The front of a camera skid needs a bar across its two uprights, which are 25 mm square aluminium tube with centres at ±242.5 mm. All positions run from the bar's middle, port positive.

- A stereo camera of about 6 kg hangs below on two M6 screws at ±40. Reckon with three times its weight.
- A trim weight stands on top at -285, on a vertical M6 screw.
- A trim float, 86 mm long, is tied on top at +251.
- A cable connector's clip sits on the front face at -200, on an M6 screw that runs fore and aft.
- An aluminium angle for a small bottle is welded on top at -158.

The bar itself may not pass the vehicle's sides at ±300. The skid goes in and out of the sea daily, and trapped water or air upsets its trim. One per skid, 40 a year.

Since the uprights and the angle are aluminium, a 6063 tube can be welded to all of them. I take the same 25 mm square with a 2 mm wall, sawn to 594 mm, which stays 3 mm inside each side and still reaches under the trim weight and float. The open ends let it flood and drain.

Three times 6 kg is 177 N, so each screw at ±40 bends the bar with 88 N × 202 mm = 18 N m. With the screw holes taken off, that is about 20 MPa, low even for welded 6063.

A through screw would crush the thin walls together. Each hole is therefore 12.2 mm in one wall and 6.6 mm in the other: a sleeve goes in through the large hole, stands on the far wall and takes the clamping force. The trim weight's large hole is underneath, so the weight sits on a nearly whole wall.

The model, in OpenSCAD:

```openscad
/* Top bar. z runs to port from its starboard end, so the brief's zero lies at z = 297; x is aft and y up.
The named directions are plain vectors here: AHEAD drills down, AFT up and STARBOARD forward. */

$fn = 96;

SIDES = [1, -1];
STARBOARD = [-1, 0, 0];
AFT = [0, 1, 0];
AHEAD = [0, -1, 0];
CLEAR_6 = 6.6;  // ISO 273 medium
TUBE = 25;
TUBE_WALL = 2;
TOP_BAR_L = 594;
TUBE_SLEEVE_D = 12;  // takes a through screw's pull off the tube's walls
WEIGHT_X = -285;
HANGER_SCREW = 40;
INLINE_SCREW = -200;
eps = 0.01;

// Cuts a hole of diameter d from the point at, in the direction along.
module bore(at, along, d, depth) {
    translate(at)
        rotate(a = 180, v = along + [0, 0, 1])  // a half turn that swaps z and along
            translate([0, 0, -eps])
                cylinder(d = d, h = depth + 2 * eps);
}

module tube_section(width, height, wall = TUBE_WALL) {
    difference() {
        square([width, height], center = true);
        square([width - 2 * wall, height - 2 * wall], center = true);
    }
}

// A sleeve goes in through the near wall and stands on the far one.
module sleeved(at, along, depth = TUBE) {
    bore(at, along, CLEAR_6, depth);
    bore(at, along, TUBE_SLEEVE_D + 0.2, TUBE_WALL);
}

module top_bar_holes() {
    for (s = SIDES)
        sleeved([0, TUBE / 2, TOP_BAR_L / 2 + s * HANGER_SCREW], AHEAD);
    sleeved([0, -TUBE / 2, TOP_BAR_L / 2 + WEIGHT_X], AFT);
    sleeved([TUBE / 2, 0, TOP_BAR_L / 2 + INLINE_SCREW], STARBOARD);
}

difference() {
    linear_extrude(height = TOP_BAR_L)
        tube_section(TUBE, TUBE);
    top_bar_holes();
}
```
